A track's front wheel turns on this axle, which also slides fore and aft to keep the chain tight. From the track's middle, two 6001 bearings (12 mm bore) have their outer faces at 14 mm each way. Two 2 mm side plates have inner faces at 39 mm, with slots 10.3 mm high that guide 10 mm of travel. Just outside the plates, tensioner eyes with 8.2 mm holes pull the axle forward; they must never pinch the plates. Together they pull with up to 550 N, along lines 40 mm from the middle. Mud and water get in. Two go into each cart, or 200 a year.

The axle must slide in the plates yet be rigidly joined to both eyes. I make it 83 mm long, so its ends stand 0.5 mm beyond the plates, and bore it 8.2 mm for one M8 through bolt. The bolt clamps the eyes on the axle's ends and leaves the plates free.

Flats 10 mm apart ride in the slots and stop the axle turning. Their shoulders, 38.8 mm from the middle, keep it between the plates with 0.2 mm each side.

It is turned from 303 bar and ground to 11.96 mm, so the bearings slide on. A circlip in an 11.5 mm groove outside each bearing holds the wheel central. At the groove, 275 N acting 25.5 mm away gives 7.0 N m, or about 63 MPa without counting the bolt.

The model, in CadQuery:

```python
"""Idler axle. The bolt clamps both eyes on its ends, clear of the side plates. The flats' shoulders keep it between them."""

import cadquery as cq

SHEET = 2
BEARING = {6801: (12, 21, 5, 14.9), 6001: (12, 28, 8, 17.1), 6002: (15, 32, 9, 20.4)}  # bore, outside, width, inner ring
CIRCLIP_GROOVE, CIRCLIP_SLOT, CIRCLIP_THICK = 11.5, 1.1, 1  # DIN 471 for a 12 mm shaft
PLATE_IN = 39  # from the middle of the track
PLATE_OUT = PLATE_IN + SHEET
AXLE_D, AXLE_SLIP, AXLE_EDGE, AXLE_BORE = 12, 0.04, 0.3, 8.2
END_PLAY = 0.2
HUB_SEAT = 6
IDLER_FLATS = 10
IDLER_PLAY = 0.5


IDLER_END = HUB_SEAT + BEARING[6001][2]


def circlip_from(bearings_end):
    """From the middle of an axle to its circlips, which leave the bearings a little end play."""
    return bearings_end + END_PLAY / 2


def axle(half, bearings_end):
    """A ground bar along Z, with a groove for a circlip outside each bearing."""
    near = circlip_from(bearings_end) + CIRCLIP_THICK - CIRCLIP_SLOT
    groove = (
        cq.Workplane("XY")
        .workplane(offset=near)
        .circle(AXLE_D)
        .circle(CIRCLIP_GROOVE / 2)
        .extrude(CIRCLIP_SLOT)
    )
    return (
        cq.Workplane("XY")
        .cylinder(2 * half, (AXLE_D - AXLE_SLIP) / 2)
        .edges("%CIRCLE")
        .chamfer(AXLE_EDGE)
        .cut(groove)
        .cut(groove.mirror("XY"))
    )


half, shoulder = PLATE_OUT + IDLER_PLAY, PLATE_IN - END_PLAY
flats = (
    cq.Workplane("XY")
    .workplane(offset=shoulder)
    .rarray(1, IDLER_FLATS + SHEET, 1, 2)
    .rect(AXLE_D, SHEET)
    .extrude(2 * SHEET)
)
bar = (
    axle(half, IDLER_END)
    .faces(">Z")
    .workplane(origin=(0, 0, 0))
    .hole(AXLE_BORE)
    .cut(flats)
    .cut(flats.mirror("XY"))
)

result = bar
```
